Fingers that reach under the carrying handle of a pool cleaner must meet a smooth surface and not the pump behind it. This part closes that recess. x counts from the middle, y forward, z up from the floor.

- Above: a shelf of the shell, underside z 183, with screw holes at x ±45, y 131.
- Sides: two cheeks, inner faces at x ±82.1 at z 139 and ±81.6 at z 183.
- Front: the nose's curved skin, 4 mm thick, its surface given. The hand opening in it starts at z 149.
- Below: the chassis reaches z 151 at y 146 and falls to z 110 at y 176.
- The handle takes the lifting load; this part only feels knuckles.
- It is seen, in sun and pool water; 100,000 a year.

It carries nothing but is always in view, so a coloured ASA sheet about 1.8 to 2.5 mm thick is enough, moulded in a simple two-part tool.

The side view sets the shape. A short flange lies under the shelf at z 183 and has two 3.2 mm holes for the screws. From y 141 the sheet drops steeply to about z 155, which gives the fingertips their depth. It then runs forward and down to about z 144 at the nose, below the edge of the hand opening, so no edge faces the hand. The bend between the two has a radius of 26 mm, comfortable for knuckles, and stays clear of the chassis underneath.

The sides follow the cheeks' taper with about 0.2 mm of gap. The front edge is cut to the nose's own surface, 0.5 mm inside its skin, so the sheet goes in from below without trimming.

The part in CadQuery (millimetres):

```python
"""Handle liner. The floor of the recess under the handle."""

import math
import cadquery as cq

WALL = 3
THIN = 2.5
SMALL_CLEAR = 3.2
HULL_Z = (80, 130, 190, 228, 238)
HULL = [[(0, -217), (96, -210), (182, -182), (197, -97), (192, 16), (195, 118), (174, 187), (91, 194), (0, 202)],
        [(0, -205), (90, -191), (170, -166), (181, -92), (182, 19), (183, 112), (159, 174), (86, 184), (0, 197)],
        [(0, -186), (83, -167), (151, -141), (158, -82), (165, 22), (170, 103), (141, 162), (78, 177), (0, 187)],
        [(0, -171), (75, -148), (137, -123), (139, -72), (143, 25), (149, 97), (124, 147), (69, 162), (0, 168)],
        [(0, -162), (68, -134), (126, -109), (131, -64), (127, 24), (128, 88), (106, 118), (58, 125), (0, 124)]]
WINDOW_X = 80
WINDOW_LOW = 148
LINER_SCREW = (45, 131)
LINER_TOP = 183


def both(points):
    """Points of the right side, and their twins on the left."""
    return [(s * p[0], *p[1:]) for p in points for s in (1, -1)]


def symmetric(half):
    """An outline from its right half."""
    return [*half, *[(-x, y) for x, y in half[::-1] if x]]


def bezier(values, t):
    n = len(values) - 1
    return sum(math.comb(n, k) * t**k * (1 - t) ** (n - k) * v for k, v in enumerate(values))


def hull_point(u, v):
    """The shell's skin: u runs once round in 16, from the rear; v from the chin up to the handle."""
    k, t = math.floor(u), u % 1
    weights = ((1 - t) ** 3, 3 * t**3 - 6 * t * t + 4, -3 * t**3 + 3 * t * t + 3 * t + 1, t**3)
    rings = [symmetric(row) for row in HULL]
    x, y = ([sum(w * ring[(k + j - 1) % 16][i] for j, w in enumerate(weights)) / 6 for ring in rings] for i in (0, 1))
    return cq.Vector(bezier(x, v), bezier(y, v), bezier(HULL_Z, v))


def below(surface, u, v, depth):
    """A point that lies depth under a surface."""
    along = surface(u + 0.005, v) - surface(u - 0.005, v)
    up = surface(u, v + 0.005) - surface(u, v - 0.005)
    return surface(u, v) - along.cross(up).normalized() * depth


def hull(inset):
    """The shell's skin as a solid."""
    rings = []
    for k in range(11):
        points = [below(hull_point, j / 3, k / 10, inset) for j in range(48)]
        if k in (0, 10):
            level = sum(p.z for p in points) / 48
            points = [cq.Vector(p.x, p.y, level) for p in points]
        edge = cq.Edge.makeSpline(points, periodic=True, parameters=list(range(49)))
        rings.append(cq.Wire.assembleEdges([edge]))
    return cq.Workplane(obj=cq.Solid.makeLoft(rings))


def liner_line(inset):
    """The side view of the handle recess's floor, from its screw flange down to the nose."""
    return [(124, LINER_TOP - inset), (141 - inset * 0.4, LINER_TOP - inset), (151 - inset * 0.8, 155 - inset * 0.7), (200, WINDOW_LOW - 9 - inset)]


def under_liner(inset, rear=124):
    line = liner_line(inset)
    return (
        cq.Workplane("YZ")
        .polyline([(rear, line[0][1]), *line[1:], (200, 100), (rear, 100)])
        .close()
        .extrude(260, both=True)
        .edges(cq.selectors.NearestToPointSelector((0, *line[1])))
        .fillet(3.5 - inset)
        .edges(cq.selectors.NearestToPointSelector((0, *line[2])))
        .fillet(26 + inset)
    )


window = (
    cq.Workplane("XY", origin=(0, 162.5, 135))
    .rect(2 * (WINDOW_X + 1.9), 75)
    .extrude(55, taper=0.6)
)
screw_holes = (
    cq.Workplane("XY", origin=(0, 0, LINER_TOP - 4))
    .pushPoints(both([LINER_SCREW]))
    .circle(SMALL_CLEAR / 2)
    .extrude(5)
)

result = (
    under_liner(0)
    .cut(under_liner(THIN, rear=120))
    .intersect(window)
    .intersect(hull(WALL + 0.5))
    .cut(screw_holes)
)
```
